Two inductive switches must report that a robot's lifting arm is fully up. Design the target that the arm carries.

With the arm up, take x from the arm's mid-depth toward the switches, y across from its middle and z upward. The arm's side is a 3 mm aluminium wall at y = -50, flat from x = -15 to 15, and may be drilled. The switches' faces, 22 mm wide and 30 mm high, lie at x = 21, centred on y = -125, z = 138 and y = -150, z = 160. They sense steel up to 8 mm away.

A fixed roller of 80 mm diameter turns about y = -92, z = 202, between x = 14 and 46. A belt runs past at x = 20 to 45, near y = -50. The arm drops 700 mm from here, and in a crash can rise 20 mm. Oil mist is usual. We need 600 a year.

The switches need steel, and the arm is aluminium, so the flag is an angle of 3 mm DC01, laser-cut and bent once. Its face lies at x = 17. That is 4 mm from the switches, half their range, and 3 mm from the belt.

The short leg sits on the arm's side with two M4 screws at z = 126 and 140. The long leg reaches to y = -158, so that 8 mm of steel lies beyond the centre of the outer switch.

The roller shapes the upper edge. Its lowest point is at z = 162, and the flag can rise 20 mm. Under the roller the edge is therefore cut down to z = 140, which leaves 2 mm in a crash. Either side it stands at 148, which is 10 mm above the centre of the nearer switch. Only the last 20 mm, from y = -138 outward, rises to 168 for the farther one, and passes 6 mm beside the roller.

Neither face is covered whole. The top 5 mm of the nearer one stay bare, and the top 13 mm over its inner 3 mm, where the cut under the roller begins. Of the farther one, the top 7 mm and outer 3 mm stay bare. That shortens their range somewhat, so both switches must be tried at the 4 mm gap on the first arm.

The part in build123d (millimetres):

```python
"""Arm flag. Stands before both switches when the arm is up"""

import math
from collections import namedtuple
from build123d import *

X, Y, Z = Vector(1, 0, 0), Vector(0, 1, 0), Vector(0, 0, 1)
CUT = Mode.SUBTRACT
Thread = namedtuple("Thread", "pitch drill clear head key counterbore")
M = {
    3: Thread(0.5, 2.5, 3.4, 5.5, 2.5, 6.5),
    4: Thread(0.7, 3.3, 4.5, 7, 3, 8.5),
    5: Thread(0.8, 4.2, 5.5, 8.5, 4, 9.5),
    6: Thread(1, 5, 6.6, 10, 5, 11),
    8: Thread(1.25, 6.8, 9, 13, 6, 15),
    10: Thread(1.5, 8.5, 11, 16, 8, 18),
    12: Thread(1.75, 10.2, 13.5, 18, 10, 20),
    16: Thread(2, 14, 17.5, 24, 14, 26),
    20: Thread(2.5, 17.5, 24, 30, 17, 33),
    25: Thread(1.5, 23.5, 26, 30, None, None),  # fine thread, and its nut
}
BRACKET = 3
Guide = namedtuple("Guide", "width height screw sink block_width block_length total across along thread")
HG20 = Guide(20, 17.5, 5, 8.5, 44, 77.5, 30, 32, 36, 6)
DRIVE_WALL = 15  # plate that carries the switches
KICK_X = 40
SLIDE_X = (KICK_X - HG20.total - DRIVE_WALL, KICK_X - HG20.total)
ARM_WIDTH = 100
MIDDLE_DEPTH = 36
MIDDLE_X = SLIDE_X[0] - HG20.total - MIDDLE_DEPTH / 2
ARM_SWITCHES = [(-125, 138), (-150, 160)]
SWITCH_HEIGHT, SWITCH_GAP, FLAG_SCREWS = 27, 4, (126, 140)  # the switches sense steel to 8 mm
FLAG_NOTCH = (-117, -67, 140)  # room for the roller when the arm rises in a crash: y from and to, z


def outline(points):
    """A face through corners (u, v), or (u, v, radius) where the corner is rounded."""
    spots, corners = [Vector(p[0], p[1]) for p in points], []
    for k, (point, here) in enumerate(zip(points, spots)):
        if len(point) == 2:
            corners.append([here])
            continue
        back, on = (spots[k - 1] - here).normalized(), (spots[(k + 1) % len(spots)] - here).normalized()
        half = math.acos(back.dot(on)) / 2
        leg, crown = point[2] / math.tan(half), point[2] / math.sin(half) - point[2]
        corners.append([here + back * leg, here + (back + on).normalized() * crown, here + on * leg])
    edges = [Edge.make_three_point_arc(*c) for c in corners if len(c) == 3]
    edges += [Edge.make_line(a[-1], b[0]) for a, b in zip(corners, corners[1:] + corners[:1]) if (a[-1] - b[0]).length > 1e-6]
    face = Face(Wire(edges))
    return face if face.normal_at().Z > 0 else -face


def rectangle(u, v, radius=0):
    """A face over the spans u and v."""
    return outline([(*p, radius) if radius else p for p in ((u[0], v[0]), (u[1], v[0]), (u[1], v[1]), (u[0], v[1]))])


def bent(points, t):
    """The section of a bent sheet that lies left of the line through points; a third number is that line's radius, else the inside radius is t."""
    spots = [Vector(p[0], p[1]) for p in points]
    lefts = [Z.cross(b - a).normalized() for a, b in zip(spots, spots[1:])]
    near, far = [points[0]], [tuple(spots[0] + lefts[0] * t)[:2]]
    for point, here, a, b in zip(points[1:], spots[1:], lefts, lefts[1:]):
        outside = a.cross(b).Z > 0
        radius = point[2] if len(point) == 3 else (2 * t if outside else t)
        near.append((*point[:2], radius))
        far.append((*tuple(here + (a + b) * (t / (1 + a.dot(b))))[:2], radius - t if outside else radius + t))
    return outline([*near, points[-1], tuple(spots[-1] + lefts[-1] * t)[:2], *far[::-1]])


def prism(face, axis, span, mode=Mode.ADD):
    """Extrudes a face along an axis; it is drawn in (y, z) for X, (x, z) for Y and (x, y) for Z."""
    plane = Plane.YZ if axis == X else Plane.XZ if axis == Y else Plane.XY
    extrude(Pos(axis * min(span)) * (plane * face), abs(span[1] - span[0]), dir=axis, mode=mode)


def block(x, y, z, mode=Mode.ADD):
    prism(rectangle(x, y), Z, z, mode)


def holes(points, way, d, depth):
    add([Solid.make_cylinder(d / 2, depth, Plane(p, z_dir=way)) for p in points], mode=CUT)


face, side, top = SLIDE_X[0] - SWITCH_HEIGHT - SWITCH_GAP - MIDDLE_X, -ARM_WIDTH / 2, ARM_SWITCHES[1][1] + 8
with BuildPart() as part:
    prism(bent([(face, ARM_SWITCHES[1][0] - 8), (face, side), (-8, side)], BRACKET), Z, (FLAG_SCREWS[0] - 8, top))
    block((-8, face), (ARM_SWITCHES[1][0] + 12, side), (FLAG_SCREWS[1] + 8, top), CUT)  # clears the roller
    block((-8, face), FLAG_NOTCH[:2], (FLAG_NOTCH[2], top), CUT)
    holes([(0, side, z) for z in FLAG_SCREWS], -Y, M[4].clear, BRACKET)

result = part.part
```
